A wide steel lid turns on a 4 mm pin behind a tank's rear wall; this part holds the pin to the wall. The pin's axis lies 3.5 mm behind the wall's outer face and 3.1 mm above the rim. The lid has its own 20 curled knuckles, each 23.5 mm wide, at 49 mm pitch and centred on the tank. A vertical tube, 20 mm wide, is welded to the wall at the centre, and its top is 16.1 mm below the pin. The lid weighs 5.3 kg, but when its edge is tugged while propped, the prop at mid-length pulls on the hinge with about 800 N. Expect splashes, and paint on all the steel. 4,000 a year.

The lid's knuckles leave gaps of 25.5 mm, so the leaf is a comb with 21 knuckles of its own, each 23.5 mm wide. That leaves 1 mm between neighbours, enough for paint on both. The leaf is 1,003.5 mm long, laser cut from 1.2 mm DC01, curled, spot welded to the wall and powder coated.

The knuckles curl through 300° to a 4.6 mm bore, which gives the 4 mm pin 0.6 mm of play before paint. The sheet's thickness and the curl's inside radius add up to 3.5 mm, so the plate lies flat on the wall.

The pull is central, so I don't count on all the knuckles. If four share 800 N, each has 200 N at a 2.9 mm lever on 5.6 mm³ of section: about 103 MPa.

The plate reaches 30 mm below the pin for the welds. A 22 x 15 mm notch in its lower edge clears the tube.

The part in CadQuery (millimetres):

```python
"""Hinge leaf, drawn lying down: +z points to the wall, -y down it. Origin on the pin, at mid-length; the plate lies above it and runs to -y."""

import math

import cadquery as cq

BRACE_W = 20
KNUCKLE_R = 2.3
KNUCKLES = 41
KNUCKLE_PITCH = 24.5
KNUCKLE_W = 23.5
CURL = 300
KNUCKLE_NECK = 4
LEAF_W, LEAF_T, LEAF_NOTCH = 30, 1.2, (BRACE_W + 2, 15)
HINGE_L = (KNUCKLES - 1) * KNUCKLE_PITCH + KNUCKLE_W
KNUCKLE_X = [(k - KNUCKLES // 2) * KNUCKLE_PITCH for k in range(KNUCKLES)]
UP = (True, True, False)


def knuckle(t, side):
    """The section of a hinge knuckle that starts above (1) or below (-1) its pin and curls toward +y."""

    def at(radius, turn):
        angle = math.radians(side * (90 - turn))
        return radius * math.cos(angle), radius * math.sin(angle)

    inner, outer = KNUCKLE_R, KNUCKLE_R + t
    return (
        cq.Workplane("YZ")
        .moveTo(*at(inner, 0))
        .threePointArc(at(inner, CURL / 2), at(inner, CURL))
        .lineTo(*at(outer, CURL))
        .threePointArc(at(outer, CURL / 2), at(outer, 0))
        .close()
    )


leaf = (
    cq.Workplane("XY", origin=(0, -(LEAF_W + KNUCKLE_NECK) / 2, KNUCKLE_R))
    .box(HINGE_L, LEAF_W - KNUCKLE_NECK, LEAF_T, centered=UP)
)
notch = (  # clears the wall brace
    cq.Workplane("XY", origin=(0, LEAF_NOTCH[1] / 2 - LEAF_W, KNUCKLE_R))
    .box(*LEAF_NOTCH, LEAF_T, centered=UP)
)
leaf = leaf.cut(notch)

neck = (
    cq.Workplane("XY", origin=(0, -KNUCKLE_NECK / 2, KNUCKLE_R))
    .box(KNUCKLE_W, KNUCKLE_NECK, LEAF_T, centered=UP)
)
curl = knuckle(LEAF_T, 1).extrude(KNUCKLE_W / 2, both=True).union(neck)
for x in KNUCKLE_X[::2]:
    leaf = leaf.union(curl.translate((x, 0, 0)))

result = leaf
```
